This part joins the robot's column to its slewing ring. Datum: ring axis and the outer race's top face; x rearward.

- Outer race: 614 outside, 546 bore, 24 M12 threads on 590, the first at 7.5°; a 5 grease hole on 590 at −60°.
- Fixed inner race: top at z −6, bolts on 505, teeth on 460; both need access from above.
- Column, welded on top: 300 square, centred at x −10, gussets to y ±252; its back is notched 176 wide and 450 high for the gearbox.
- Bellows shelf, welded on top in front of the column: x −256 to −160, y ±145.
- Gearbox bush: 123.85 spigot, 12 long, at x 182.5, y −0.5; 186 flange seated at z +20; four M10 screws on 148 about y 0.
- Welded in: a 76 harness tube on the axis, and a 75 stop pin at x −183, flush with the plate's top, that takes 90 kN at z −142.
- Two 24 guide rods end in it at x −85, y ±95.
- Rear cover: M5 screws at x 288, y ±70.
- Zero pin: 8 mm, radial, at +y, z +24, from a lug at radius 334.

Tilt 4.9 kN m; 60 yearly.

The stop pin decides the thickness. 90 kN at 140 mm below the plate is 12.6 kN m, and the pin's two welds take it as a couple across the plate. The pin ends flush under column and shelf, so a hole with square edges would leave no room for the upper weld. The hole therefore has a 12 mm bevel at 45° on both faces, filled flush before column and shelf go on. At 50 mm of plate the welds' middles lie 40 mm apart, and the lower weld sees about 416 kN; a thinner plate raises that. With 10 mm of throat round the pin, it holds about 490 kN at 208 MPa. A 10 mm bevel would leave 8 mm of throat, which holds about 392 kN where the load is 399 kN.

It is S235, plasma cut to 656 mm, which leaves 6 mm to the zero lug. The ring's face and the bush's seat are milled in one holding after the column is welded on, so welding can't tilt one against the other. A pilot 2 mm high centres the plate in the race with 0.1 mm of play.

A 190 mm pocket, 28 deep, sinks the gearbox and leaves 22 mm for its threads. The M12 heads are counterbored and clear the gussets by 11 mm. Two 50 mm holes at radius 245 pass over the inner bolts and teeth as the column turns. Two tapped ducts take grease nipples for raceway and teeth.

The model, in CadQuery:

```python
"""Turntable. z = 0 is the pilot's lower face, 2 below the brief's datum; x and y are the brief's."""

import math
import cadquery as cq

PLAY = 0.05  # pilots and running fits, taken off the shaft
WELD_GAP = 0.4
PITCH = {3: 0.5, 4: 0.7, 5: 0.8, 6: 1, 8: 1.25, 10: 1.5, 12: 1.75, 14: 2, 16: 2, 20: 2.5}
CLEARANCE = {3: 3.4, 4: 4.5, 5: 5.5, 6: 6.6, 8: 9, 10: 11, 12: 13.5, 16: 17}
COUNTERBORE = {8: (15, 9), 12: (20, 13)}  # across and deep, for ISO 4762 heads
DRUM_TOP = 299
PILOT = 2
STOP_R = 183
STOP_PIN_D = 75
STOP_BEVEL = 12  # on both faces, for the pin's welds, which are filled flush
RING_RACE = 546
RING_PCD = 590
RING_BOLTS = 24
RING_MODULE = 5
RING_TEETH = 92
RING_PILOT = RING_RACE - 2 * PLAY
TABLE_D, TABLE_T, TABLE_TOP, TABLE_MARK = 656, 50, 350, (6, 8)
GUARD_D = 76
TABLE_BORE = GUARD_D + WELD_GAP
NIPPLE_ANGLE, TEETH_NIPPLE_ANGLE = -60, 35  # for the raceway, and over the teeth beside the pinion
RING_ACCESS_R = 245  # as the column turns, two plugged holes pass over all the inner ring's bolts and teeth
ZERO_PIN, ZERO_PIN_IN = 8, 8  # each axis is at zero where this pin goes through both of its links
ZERO_LUG_HOLE = 27
PINION_TEETH = 19
DRIVE_X = RING_MODULE * (RING_TEETH - PINION_TEETH) / 2
DRIVE_POCKET_D = 190
DRIVE_POCKET = 28
ECCENTRIC = 0.5
ECCENTRIC_D = 124
GEARBOX_PCD = 148
COLUMN = 300
COLUMN_X = -10
FACE_X = COLUMN_X - COLUMN / 2
COVER_FOOT_X = 272
COVER_SCREW_Y, COVER_SCREW_OUT = 70, 16
BLOCK_H = 48
WAY_T = 12
PLATE_BACK = FACE_X - WAY_T - BLOCK_H
ACCESS_D = 50
ROPE_OUT = 15
SHEAVE_PCD = 120
ROPE_X = PLATE_BACK + ROPE_OUT
WEIGHT_X = ROPE_X + SHEAVE_PCD
ROD_D, ROD_Y, ROD_IN, ROD_PLAY = 24, 95, 15, 3  # each rod hangs from the top plate, with end play in its seat
GREASE_NIPPLE_D = 8


def polar(r, angle):
    return r * math.cos(math.radians(angle)), r * math.sin(math.radians(angle))


def circle_of(pcd, count, start=0):
    return [polar(pcd / 2, start + 360 * k / count) for k in range(count)]


def tap_drill(size, depth, pitch=None):
    """The core hole under a blind thread: diameter and depth."""
    pitch = pitch or PITCH[size]
    return math.ceil(round(10 * (size - pitch), 6)) / 10, depth + 3 * pitch


def ream_drill(size, depth):
    """The blind hole that a reamer finishes: diameter and depth."""
    return round(size - 0.2, 1), depth + 0.5


OUTER_BOLTS = circle_of(RING_PCD, RING_BOLTS, 180 / RING_BOLTS)
GEARBOX_SCREWS = circle_of(GEARBOX_PCD, 4)
COVER_FOOT_SCREWS = [(COVER_FOOT_X + COVER_SCREW_OUT, y) for y in (-COVER_SCREW_Y, COVER_SCREW_Y)]
NIPPLE_AT = polar(RING_PCD / 2, NIPPLE_ANGLE)
TABLE_NIPPLES = [NIPPLE_AT, polar(RING_MODULE * RING_TEETH / 2, TEETH_NIPPLE_ANGLE)]


def make_turntable():
    # plate on its pilot, with the bevelled hole for the stop pin
    table = (
        cq.Workplane("XY")
        .circle(RING_PILOT / 2)
        .extrude(PILOT)
        .faces(">Z")
        .workplane()
        .circle(TABLE_D / 2)
        .extrude(TABLE_T - PILOT)
        .faces(">Z")
        .workplane()
        .pushPoints([(-STOP_R, 0)])
        .hole(STOP_PIN_D + WELD_GAP)
        .edges(cq.selectors.RadiusNthSelector(0))
        .chamfer(STOP_BEVEL)
    )

    # centre bore and the drive's seat
    table = (
        table.pushPoints([(0, 0)])
        .hole(TABLE_BORE)
        .pushPoints([(DRIVE_X, -ECCENTRIC)])
        .cboreHole(ECCENTRIC_D, DRIVE_POCKET_D, DRIVE_POCKET)
        .pushPoints([(DRIVE_X + x, y) for x, y in GEARBOX_SCREWS])
        .hole(10)
    )

    # holes from the top face
    table = (
        table.pushPoints(OUTER_BOLTS)
        .cboreHole(CLEARANCE[12], *COUNTERBORE[12])
        .pushPoints([(WEIGHT_X, -ROD_Y), (WEIGHT_X, ROD_Y)])
        .hole(ROD_D + 0.5, ROD_IN + ROD_PLAY)
        .pushPoints([(0, -RING_ACCESS_R), (0, RING_ACCESS_R)])
        .hole(ACCESS_D)
        .pushPoints(COVER_FOOT_SCREWS)
        .hole(5, 12)
        .pushPoints(COVER_FOOT_SCREWS)
        .hole(*tap_drill(5, 12))
        .pushPoints(TABLE_NIPPLES)
        .hole(5)
        .pushPoints(TABLE_NIPPLES)
        .hole(GREASE_NIPPLE_D, 10)
        .pushPoints(TABLE_NIPPLES)
        .hole(*tap_drill(GREASE_NIPPLE_D, 10, 1))
    )

    # zero pin and mark in the rim
    zero_z = DRUM_TOP + ZERO_LUG_HOLE - TABLE_TOP + TABLE_T
    return (
        table.copyWorkplane(cq.Workplane("ZX", origin=(0, TABLE_D / 2, zero_z)))
        .pushPoints([(0, 0)])
        .hole(ZERO_PIN, ZERO_PIN_IN)
        .pushPoints([(0, 0)])
        .hole(*ream_drill(ZERO_PIN, ZERO_PIN_IN))
        .copyWorkplane(cq.Workplane("ZY", origin=(-TABLE_D / 2, 0, TABLE_T / 2)))
        .pushPoints([(0, 0)])
        .hole(*TABLE_MARK)
    )


result = make_turntable()
```
